An electrical cabinet in a workshop with metal dust and oil mist has a service cover that lies flat over an opening in its front. Keep the dirt out between the two.

From the cover's middle: the cover is 670 x 432, the opening 626 x 388 with 3 mm corners. Ten M5 screws pull the cover on: four along each long edge, 205 above and below the middle and 216 apart, and one in the middle of each short edge, 324 out. 2 mm should be left between the faces when they are tight, but neither the cover nor the cabinet has a stop that holds it. The cover comes off for service and must seal again each time, and the seal should stay on the cabinet by itself. Sixty a year.

The seal should have no joints, as an open corner is where oil mist gets in. I cut it as one endless frame from a sheet of self-adhesive closed-cell nitrile foam; EPDM would swell and soften in the oil mist. Sixty a year don't repay a cutting die, so a knife plotter does it. Keep it off the laser: nitrile foam often holds PVC, which gives off hydrogen chloride when it burns.

The frame follows the cover outside and the opening inside, which makes it 22 wide all round. At 3 mm thick it is squeezed by a third in the 2 mm gap: enough to follow a slightly wavy sheet, and little enough for the foam to spring back when the cover comes off.

The ten screw holes lie on the middle of the strip. They are 9.5, so that each grips a steel ring 10 across, 5.5 in the bore and 2 thick, on which the cover stops. That leaves 6 mm of unbroken foam on either side of each ring, and the inner strip seals the opening even where a screw hole lets dust in.

Plain 6.6 holes would leave 7.7 mm of foam, but no room for the rings. Without them nothing would keep the 2 mm gap: a tight M5 screw would crush the foam beside it, and the cover would bow between the screws. The rings are pushed in once the frame is stuck on, until they lie on the cabinet.

The model, in CadQuery:

```python
"""Cover gasket, its glued face on z = 0. x runs from the middle of the cabinet's front, so the cover's middle lies at x = -99."""

import cadquery as cq

BEND_R = 3
CABINET_LIP = 22
GASKET_T = 3
DOOR, DOOR_U = (670, 432), -99
STOP_HOLE = 9.5  # grips a steel ring 10 across, 5.5 in the bore and 2 thick, on which the cover stops


def both(values):
    """The values and their negatives, rising."""
    return sorted(s * v for v in values for s in (-1, 1))


def pair(apart, x=0, y=0):
    return [(x - apart / 2, y), (x + apart / 2, y)]


def lip_screws(size, count, x=0):
    """Round the lip of a panel: count along each long edge, and one in the middle of each short one."""
    w, h = (v - CABINET_LIP for v in size)
    return [*((x - w / 2 + w * n / (count - 1), y) for n in range(count) for y in both([h / 2])), *pair(w, x)]


DOOR_HOLES = lip_screws(DOOR, 4, DOOR_U)


def lip_opening(size, t, x=0):
    w, h = (v - 2 * CABINET_LIP for v in size)
    return cq.Workplane("XY", origin=(x, 0, 0)).rect(w, h).extrude(t).edges("|Z").fillet(BEND_R)


def lip_frame(size, t, holes, d, x=0):
    """A panel's lip as an endless frame."""
    return (
        cq.Workplane("XY", origin=(x, 0, 0))
        .rect(*size)
        .extrude(t)
        .edges("|Z")
        .fillet(BEND_R)
        .cut(lip_opening(size, t, x))
        .cut(cq.Workplane("XY").pushPoints(holes).circle(d / 2).extrude(t))
    )


result = lip_frame(DOOR, GASKET_T, DOOR_HOLES, STOP_HOLE, DOOR_U)
```
